Design a fitting that joins two thin aluminium tubes of a drone's landing gear at a right angle, both level and with their axes crossing.

The first tube, 14 mm across, runs through without a break or a hole, and the fitting may be slid on from its end. The second, also 14 mm, ends 8.5 mm short of the first one's axis. It has a vertical 3.1 mm cross hole 10 mm from its end.

The second tube carries a radar at its middle. On a hard landing each of its ends passes about 50 N down into the fitting. The joint lives outdoors, low over the crop, and is hosed down daily. We need 40,000 a year.

The through tube must not be drilled, so the fitting is a closed ring bonded round it, with a socket for the end of the other tube. Glass-filled nylon is stiff enough for 50 N and doesn't corrode the aluminium.

The ring is 24 mm long for the bond and 20 mm across. The socket is 20 mm deep and 19 mm across, with about 2.4 mm of wall. A floor of some 1.5 mm parts it from the ring's bore and stops the tube 8.5 mm from the axis.

It is moulded with the parting plane through both axes, so the round outsides need no draft. Three slides form the bores, two from the ring's ends and one from the socket, each opening by 0.5° from 14.1 mm. The 3.1 mm rivet hole is drilled after moulding, midway along the socket.

The model, in CadQuery:

```python
"""Cross tee."""

import math
import cadquery as cq


def tan(angle):
    return math.tan(math.radians(angle))


BRACE_D = 14
TEE_WALL, TEE_SEAT, TEE_FLOOR = 2.5, 20, 1.5


def tee_floor(through):
    """How far from the crossing the branch tube of a tee ends."""
    return through / 2 + TEE_FLOOR


CROSS_TEE = (BRACE_D, BRACE_D)


def turned(plane, points):
    """A round body about the local x axis of the plane, from its half section."""
    return cq.Workplane(plane).polyline(points).close().revolve(360, (0, 0, 0), (1, 0, 0))


def lying_round(plane, start, end, d):
    """A round body that lies in the parting plane; its ends lean in by the draft."""
    lean = d * tan(1.5)
    wedge = (
        cq.Workplane(plane)
        .polyline([(start, 0), (start + lean, d), (end - lean, d), (end, 0), (end - lean, -d), (start + lean, -d)])
        .close()
        .extrude(d, both=True)
    )
    rod = turned(plane, [(start - 1, 0), (end + 1, 0), (end + 1, d / 2), (start - 1, d / 2)])
    return rod.intersect(wedge)


def tee(through, branch, blank):
    """A ring on one tube, along X, with a socket along Y for the end of another."""
    floor, half = tee_floor(through), branch / 2 + 5
    end = floor + TEE_SEAT
    part = lying_round("XZ", -half, half, through + 2 * TEE_WALL + 1).union(
        lying_round("YZ", 0, end, branch + 2 * TEE_WALL)
    )

    # both bores widen towards their mouths by the draft
    r = (through + 0.1) / 2
    mouth = r + half * tan(0.5)
    part = part.cut(turned("XZ", [(-half, 0), (half, 0), (half, mouth), (0, r), (-half, mouth)]))
    r = (branch + 0.1) / 2
    part = part.cut(turned("YZ", [(floor, 0), (end, 0), (end, r + TEE_SEAT * tan(0.5)), (floor, r)]))

    if not blank:
        pin = (
            cq.Workplane("XY")
            .center(0, floor + TEE_SEAT / 2)
            .circle(3.1 / 2)
            .extrude(branch / 2 + TEE_WALL + 1, both=True)
        )
        part = part.cut(pin)
    return part


blank = False

result = tee(*CROSS_TEE, blank)
```
